Back of a metal desk cube; 3,000 a year. In mm: x from the centreline, positive to the left seen from behind, z up from the table, depth forward from the panel's outer face.
- Opening 110.9 wide, z 3 to 115.4. Roof groove, 60 long, 1 deep, at depth −0.2 to 2.2.
- Base below: two 2.2 tapping screws at (±24, 7.6). Rails on both sides, tops near z 12; the panel slides in over them 1.3 low.
- Sockets stand on the carrier board, which lies at z 15 to 16.6 with its edge at depth 2.6; their faces are at depth 0.2. Open: power 9 x 11 at x 43, network 16 x 13.5 at −28.6, USB-C 9 x 3.2 at −44.2. Shut off: x −17.4 to 35, 15.6 high.
- M12 button at (42, 48).
- Air duct's mouth: 71 x 45 from z 55.7, depth 7; 2.2 screws at x ±25, z 52.2 and 104.2. At least 1,500 mm² open.
- Two film antennas inside must work through it.
- 100 N inward at (42, 55).
- Nothing beyond depth −2.2.

Radio must pass, so the panel is plastic: PC-ABS, moulded with 2 mm walls.

It is held only by a tongue in the roof's groove and two screws below. A plain sheet would bend about 15 mm under 100 N. A frame of ribs 12 mm deep stiffens it to about 0.7 mm for a push at mid-width. The push at x 42 falls mostly on one side rib, at x 53.5, and bends the panel 0.7 x (1 + (42 / 53.5)²) = 1.1 mm there, if both side ribs are held at their ends. But the tongue ends at x 29 and the screws sit at x 24, so the corners beyond them give as well. Neither that nor the openings are counted, so it needs a test. The side ribs end in ramped feet above the rails, which climb onto them as the panel slides in. A raised band near the bottom leads the load to the screws.

The shut-off sockets reach almost to the outer face, so a flat wall can't cover them. A hood stands 1.8 mm out, still inside the 2.2 mm allowed.

A collar and four bosses, 5 mm high, meet the duct. Inside the collar, 32 slots give about 1,550 mm², and each is only 2.7 mm wide, so fingers stay out.

The model, in CadQuery:

```python
"""Rear panel. Its outer face lies at z = 0, and y is the height above the table."""

import math
import cadquery as cq

EDGE, GAP = 114.3, 3
HALF = EDGE / 2
TOP = GAP + EDGE
SIDE = 1.7
ROOF = 1.9
INNER_R = 1.2
LUG_Z = GAP + 4.5
LUG_TOP = GAP + 9
SAG = 1.3
TONGUE_W = 60
GROOVE_DEEP = 1
GROOVE_PLAY = 0.2
WALL, RIB, ROOT_R, PLAY = 2, 1.2, 0.5, 0.3
DRAFT, FINE_DRAFT, SHUT_DRAFT = 1, 0.5, 3
BOSS_D, PILOT, SCREW_HOLE, SCREW_L = 4.6, 1.75, 2.5, 6.5  # for tapping screws of 2.2
SLOT_W, SLOT_PITCH = 2.6, 4.2  # air slots
SQUEEZE = 0.68  # what is left of a foam gasket's thickness
FAN_GASKET_T = 3
EAR_OUT = 3.5
PANEL_W, PANEL_TOP = EDGE - 2 * (SIDE + PLAY), TOP - ROOF - PLAY
PANEL_SCREWS, PANEL_SCREW_Z = (-24, 24), GAP + 4.6
FRAME_DEEP, FRAME_FOOT, FRAME_RAMP = 12, LUG_TOP + 0.1 + SAG, (8, 3)  # the rear panel's ribs take a push on the button; their ramped feet run onto the rails
HOOD_WALL, PORT_PLAY = 1.5, 0.4
BUTTON_X = 42
BUTTON_Z = 48
BUTTON_D = 12
CARRIER = (100, 79, 1.6)
CARRIER_Z = GAP + 12
CARRIER_TOP = CARRIER_Z + CARRIER[2]
DC_JACK, DISPLAY, USB_A, RJ45, USB_C = (9, 11, 14), (17, 6.4, 13), (14.4, 15.6, 17), (16, 13.5, 21), (9, 3.2, 7.4)  # wide, high, deep
DC_X, DISPLAY_X, USB_XS, RJ45_X, USB_C_X = 43, 26.5, (7.5, -10.2), -28.6, -44.2
PORTS = [(DC_X, DC_JACK), (RJ45_X, RJ45), (USB_C_X, USB_C)]  # open in the rear panel
HOOD_FROM, HOOD_TO = USB_XS[1] - USB_A[0] / 2, DISPLAY_X + DISPLAY[0] / 2  # the cube has no screen and feeds no accessories: a hood closes those sockets
MODULE = (69.6, 45, 1.2)
MODULE_Z = CARRIER_TOP + 6.6
CHIP_H = 1.8
THERMAL_PAD_T = 0.5
SINK_Z = MODULE_Z + MODULE[2] + CHIP_H + 0.8 * THERMAL_PAD_T
SINK_BASE = 3.6
FIN_H = 16.5
FAN_SUNK = 3
FAN_H = 10
FAN_Z = SINK_Z + SINK_BASE + FIN_H - FAN_SUNK
DUCT_Z = FAN_Z + FAN_H + SQUEEZE * FAN_GASKET_T
DUCT_MOUTH_W = 71
DUCT_H = 45
COLLAR_H = 5  # on the rear panel
DUCT_EARS = [(x, z) for x in (-25, 25) for z in (-EAR_OUT, DUCT_H + EAR_OUT)]
OUTLET_L, OUTLET_COUNT = 19.2, 16  # two rows, 1550 mm2


def slope(degrees):
    return math.tan(math.radians(degrees))


def level(z, y=0):
    """A workplane at height z, with its origin at y."""
    return cq.Workplane("XY", origin=(0, y, z))


def rounded(x, y, wide, high, radius):
    """A rounded rectangle centred on x, y."""
    return cq.Sketch().push([(x, y)]).rect(wide, high).reset().vertices().fillet(radius)


def boss(places, tip_d, height, draft=DRAFT):
    """A drafted boss on each current place."""
    return places.circle(tip_d / 2 + height * slope(draft)).extrude(height, taper=draft)


def cored_hole(places, mouth_d, depth, draft=DRAFT):
    """A drafted hole down from each current place."""
    return places.circle(mouth_d / 2).extrude(-depth, taper=draft)


vent_z = DUCT_Z + DUCT_H / 2
ears = [(x, DUCT_Z + z) for x, z in DUCT_EARS]
rib_z = CARRIER_TOP + USB_A[1] + 4

side, tongue = PANEL_W / 2, TONGUE_W / 2 - 1
tongue_top = PANEL_TOP + GROOVE_DEEP + PLAY - GROOVE_PLAY
outline = (
    cq.Sketch()
    .polygon([
        (-side, GAP), (side, GAP), (side, PANEL_TOP), (tongue, PANEL_TOP), (tongue, tongue_top),
        (-tongue, tongue_top), (-tongue, PANEL_TOP), (-side, PANEL_TOP), (-side, GAP),
    ])
    .vertices("<X or >X").fillet(INNER_R)
    .reset()
    .vertices(">Y").fillet(0.6)
    .reset()
)
panel = level(0).placeSketch(outline).extrude(WALL, taper=DRAFT)

# A frame of ribs, and the collar and bosses that meet the duct
thick = RIB + 0.1
frame_x, frame_top = PANEL_W / 2 - 1, PANEL_TOP - 1
frame = (
    cq.Sketch()
    .polygon([
        (frame_x, FRAME_FOOT), (frame_x, frame_top), (-frame_x, frame_top), (-frame_x, FRAME_FOOT),
        (-frame_x + thick, FRAME_FOOT), (-frame_x + thick, frame_top - thick),
        (frame_x - thick, frame_top - thick), (frame_x - thick, FRAME_FOOT), (frame_x, FRAME_FOOT),
    ])
    .vertices(">>Y[-2]").fillet(3 - thick)
    .reset()
    .vertices(">Y").fillet(3)
    .reset()
)
panel = panel.union(level(WALL).placeSketch(frame).extrude(FRAME_DEEP, taper=FINE_DRAFT))
panel = panel.union(level(WALL, rib_z + RIB / 2).rect(PANEL_W - 3, RIB).extrude(3, taper=DRAFT))
collar = (
    level(WALL)
    .placeSketch(rounded(0, vent_z, DUCT_MOUTH_W, DUCT_H, 3))
    .extrude(COLLAR_H, taper=DRAFT)
    .cut(
        level(WALL)
        .placeSketch(rounded(0, vent_z, DUCT_MOUTH_W - 2 * thick, DUCT_H - 2 * thick, 3 - thick))
        .extrude(COLLAR_H, taper=-DRAFT)
    )
)
panel = panel.union(collar)
panel = panel.union(
    level(WALL)
    .pushPoints([(x, z + math.copysign(EAR_OUT - 1, vent_z - z)) for x, z in ears])
    .rect(RIB, EAR_OUT)
    .extrude(COLLAR_H - 1, taper=DRAFT)
)
panel = panel.union(boss(level(WALL).pushPoints(ears), BOSS_D, COLLAR_H))
panel = panel.cut(cored_hole(level(WALL + COLLAR_H).pushPoints(ears), PILOT + 0.05, SCREW_L - 1, FINE_DRAFT))

# The edges where walls, ribs and bosses rise from the plate
roots = cq.selectors.BoxSelector(
    (-PANEL_W / 2 + 0.5, GAP + 0.5, WALL - 0.1),
    (PANEL_W / 2 - 0.5, PANEL_TOP - 0.5, WALL + 0.1),
    boundingbox=True,
)
panel = panel.edges(roots).fillet(ROOT_R)

# a band between base and carrier leads the frame's load to the screws
band_h = CARRIER_Z - LUG_Z - 1.5
band = (
    cq.Sketch()
    .push([(0, LUG_Z + 1 + band_h / 2)])
    .rect(PANEL_W - 1, band_h)
    .reset()
    .push([(x, PANEL_SCREW_Z) for x in PANEL_SCREWS])
    .rect(BOSS_D + 1.4, BOSS_D + 1, mode="s")
    .reset()
)
panel = panel.union(level(WALL).placeSketch(band).extrude(1, taper=10))

# Ramps on the feet of the frame
run, rise = FRAME_RAMP
frame_end = WALL + FRAME_DEEP
panel = panel.cut(
    cq.Workplane("YZ")
    .polyline([(FRAME_FOOT, frame_end - run), (FRAME_FOOT + rise, frame_end), (FRAME_FOOT, frame_end)])
    .close()
    .extrude(HALF, both=True)
)

# The hood over the sockets that the cube doesn't use
hood_x, hood_y = (HOOD_FROM + HOOD_TO) / 2, CARRIER_TOP + USB_A[1] / 2
hood_w, hood_h = HOOD_TO - HOOD_FROM + 2 * PORT_PLAY, USB_A[1] + 2 * PORT_PLAY
panel = panel.union(
    level(0)
    .placeSketch(rounded(hood_x, hood_y, hood_w + 2 * HOOD_WALL, hood_h + 2 * HOOD_WALL, 2))
    .extrude(-PLAY - HOOD_WALL, taper=SHUT_DRAFT)
)
panel = panel.cut(
    level(WALL)
    .placeSketch(rounded(hood_x, hood_y, hood_w, hood_h, 0.6))
    .extrude(-WALL - PLAY, taper=DRAFT)
)

# Air outlet, ports, button and screw holes
panel = panel.cut(
    level(WALL, vent_z)
    .rarray(SLOT_PITCH, OUTLET_L + WALL, OUTLET_COUNT, 2)
    .slot2D(OUTLET_L, SLOT_W + 0.1, 90)
    .extrude(-WALL, taper=DRAFT)
)
for x, (wide, high, _) in PORTS:
    port = rounded(x, CARRIER_TOP + high / 2, wide + 2 * PORT_PLAY, high + 2 * PORT_PLAY, 0.6)
    panel = panel.cut(level(WALL).placeSketch(port).extrude(-WALL, taper=DRAFT))
panel = panel.cut(cored_hole(level(WALL).pushPoints([(BUTTON_X, BUTTON_Z)]), BUTTON_D + PLAY, WALL))
panel = panel.cut(cored_hole(level(WALL).pushPoints([(x, PANEL_SCREW_Z) for x in PANEL_SCREWS]), SCREW_HOLE + 0.1, WALL))

result = panel
```
